A small gear motor lies in the printed palm of a prosthetic hand and needs a mount at its front face, 20 a year. With the shaft's axis as datum and y toward the back of the hand, the gearhead has an 8 mm pilot and four M2 threads on a 15 mm circle at 45°. The palm offers a slot, open from above, 20.2 mm wide and 3.2 mm long, starting at that face; its floor is at y = -10.5 mm with lower corners bevelled by 3.5 mm, and the mount must stay below y = -2, where the cover begins. An M2 × 6 screw comes up through 1.8 mm of floor, 1.5 mm ahead of the face. The mount resists 0.35 N m and a cord pulling sideways with 87.5 N up to 12.6 mm ahead of the face. A pulley turns close in front of it.

The motor has to drop in from above with its mount already on, so the mount is a flat plate that slides down into the slot. Its shape is a plain outline in 3 mm 6061-T6 sheet, cut by laser without tooling.

The plate ends at y = -2 and reaches only the lower two of the gearhead's threads. An 8.2 mm round notch clears the pilot. The two 2.2 mm holes are countersunk to 4.5 mm, which keeps the screw heads out of the pulley's way.

The motor's torque presses the plate's flanks, which are 5 mm high, against the slot with at least 350 / 5 = 70 N a side. The foot screw holds the plate down. It enters an M2 thread in the lower edge, in the middle of the thickness, and engages over 4.2 mm. The thread leaves only 0.5 mm of metal on either side, so it is tightened gently.

CAD program (CadQuery, mm):

```python
"""Motor plate."""

import math
import cadquery as cq

RIM = -2  # where the cover meets the palm
REACH = 16  # the foot screw's hole is cut this far down from the shaft's axis, past the lower edge
SINK_D = 4.5
PILOT_D = 8
FACE_CIRCLE = 15  # the face of a 20 mm planetary gearhead: 4 x M2 round the pilot
FACE_HOLE = FACE_CIRCLE / 2 * math.sin(math.radians(45))
PLATE_T, PLATE_W, PLATE_TOP, PLATE_DEPTH, PLATE_CORNER = 3, 20, RIM, 10.5, 3.5
PLATE_NOTCH_D = PILOT_D + 0.2
PLATE_HOLE_D = 2.2
FOOT_TAP = 2


def plate_outline(play=0):
    half, depth = PLATE_W / 2 + play, PLATE_DEPTH
    return [(-half, PLATE_TOP), (-half, PLATE_CORNER - depth), (PLATE_CORNER - half, -depth), (half - PLATE_CORNER, -depth), (half, PLATE_CORNER - depth), (half, PLATE_TOP)]


notch = cq.Workplane("XY").circle(PLATE_NOTCH_D / 2).extrude(PLATE_T)
foot_hole = cq.Workplane("XZ", origin=(0, 0, PLATE_T / 2)).circle(FOOT_TAP / 2).extrude(REACH)

plate = (
    cq.Workplane("XY")
    .polyline(plate_outline())
    .close()
    .extrude(PLATE_T)
    .cut(notch)
    .copyWorkplane(cq.Workplane("XY", origin=(0, 0, PLATE_T)))
    .pushPoints([(FACE_HOLE, -FACE_HOLE), (-FACE_HOLE, -FACE_HOLE)])
    .cskHole(PLATE_HOLE_D, SINK_D, 90)
    .cut(foot_hole)
)

result = plate
```
